At the tip of each drone arm, two flat plates face each other 10 mm apart, and each carries one motor; design that plate. Take the motor axis as datum, with x outward along the arm. The motor has four M3 threads on a 30 mm circle, at 45 degrees to x, and its shaft collar, 7.2 mm across, ends 0.45 mm above the seat. The arm is 8 mm thick and raises a tab 9 mm long and 2.9 mm high at x = 18. Four 5 mm spacers, tapped M3, stand at x = ±26, y = ±10, and two brace ends take M3 bolts at x = -6, y = ±30.5. The rotor pulls with up to 45 N and twists with 1.0 N m, in its own wash. The yearly need is 480.

The twist is small once it is spread: 1.0 N m over four screws at 15 mm is 17 N each, or about 2 MPa where a 3 mm screw bears on a 3 mm plate. The pull puts 11 N on each screw, 15 mm from a spacer: about 10 MPa in bending. So 3 mm phenolic laminate is enough, and every feature goes straight through, which lets a router cut the whole piece from sheet.

The 3 mm thickness also hides the 2.9 mm tab below the motor's face. Its mortise has 0.2 mm of play and relieved corners, because a round cutter can't leave square ones.

The outline follows the bolts. The 62 x 30 mm middle has 5 mm corner radii centred on the spacers, and 12 mm wide ears reach out to the braces, blended in with 10 mm radii to avoid a notch. A 9 mm hole clears the shaft's foot. The outer end has a rounded nose with one more 3.2 mm hole.

CAD program (CadQuery, mm):

```python
"""Motor plate."""

from math import cos, hypot, radians, sin
import cadquery as cq

M3_CLEAR = 3.2
PLATE = 3
PLAY = 0.2  # between a tab and its mortise
ARM_T = 8
TAB_L = 9
TIP_TAB = 18  # beyond the motor's axis
MORTISE_RELIEF = 0.9
MOTOR_PLATE_L, MOTOR_PLATE_W, EAR_W, NOSE_R = 62, 30, 12, 6
CORNER_BOLT_X, CORNER_BOLT_Y, EAR_X, EAR_Y = 26, 10, -6, 30.5
SHAFT_CLEAR = 9
MOTOR_PCD = 30


def turned(x, y, angle):
    a = radians(angle)
    return x * cos(a) - y * sin(a), x * sin(a) + y * cos(a)


def four(x, y):
    return [(sx * x, sy * y) for sx in (-1, 1) for sy in (-1, 1)]


def corners_at(body, points):
    return body.edges("|Z").filter(
        lambda e: any(hypot(e.Center().x - x, e.Center().y - y) < 0.3 for x, y in points)
    )


MOTOR_SCREWS = [turned(MOTOR_PCD / 2, 0, a) for a in (45, 135, 225, 315)]
SPACER_BOLTS = four(CORNER_BOLT_X, CORNER_BOLT_Y)
EAR_BOLTS = [(EAR_X, -EAR_Y), (EAR_X, EAR_Y)]
CORNER_BOLTS = SPACER_BOLTS + EAR_BOLTS


def mortise_cutter():
    length, width, inset = TAB_L + PLAY, ARM_T + PLAY, MORTISE_RELIEF * 0.65
    return (
        cq.Workplane("XY")
        .rect(length, width)
        .extrude(PLATE)
        .pushPoints(four(length / 2 - inset, width / 2 - inset))
        .circle(MORTISE_RELIEF)
        .extrude(PLATE)
    )


mortise = mortise_cutter()
ears = (
    cq.Workplane("XY", origin=(EAR_X, 0, 0))
    .slot2D(2 * EAR_Y + EAR_W, EAR_W, 90)
    .extrude(PLATE)
)
nose = cq.Workplane("XY", origin=(MOTOR_PLATE_L / 2, 0, 0)).circle(NOSE_R).extrude(PLATE)

plate = (
    cq.Workplane("XY")
    .box(MOTOR_PLATE_L, MOTOR_PLATE_W, PLATE, centered=(True, True, False))
    .edges("|Z")
    .fillet(MOTOR_PLATE_L / 2 - CORNER_BOLT_X)
    .union(ears)
    .union(nose)
)
plate = corners_at(plate, [(EAR_X + x, y) for x, y in four(EAR_W / 2, MOTOR_PLATE_W / 2)]).fillet(10)
plate = corners_at(plate, [(MOTOR_PLATE_L / 2, s * NOSE_R) for s in (-1, 1)]).fillet(4)

result = (
    plate.cut(mortise.translate((TIP_TAB, 0, 0)))
    .faces(">Z")
    .workplane(origin=(0, 0, PLATE))
    .hole(SHAFT_CLEAR)
    .pushPoints(MOTOR_SCREWS + CORNER_BOLTS + [(MOTOR_PLATE_L / 2, 0)])
    .hole(M3_CLEAR)
)
```
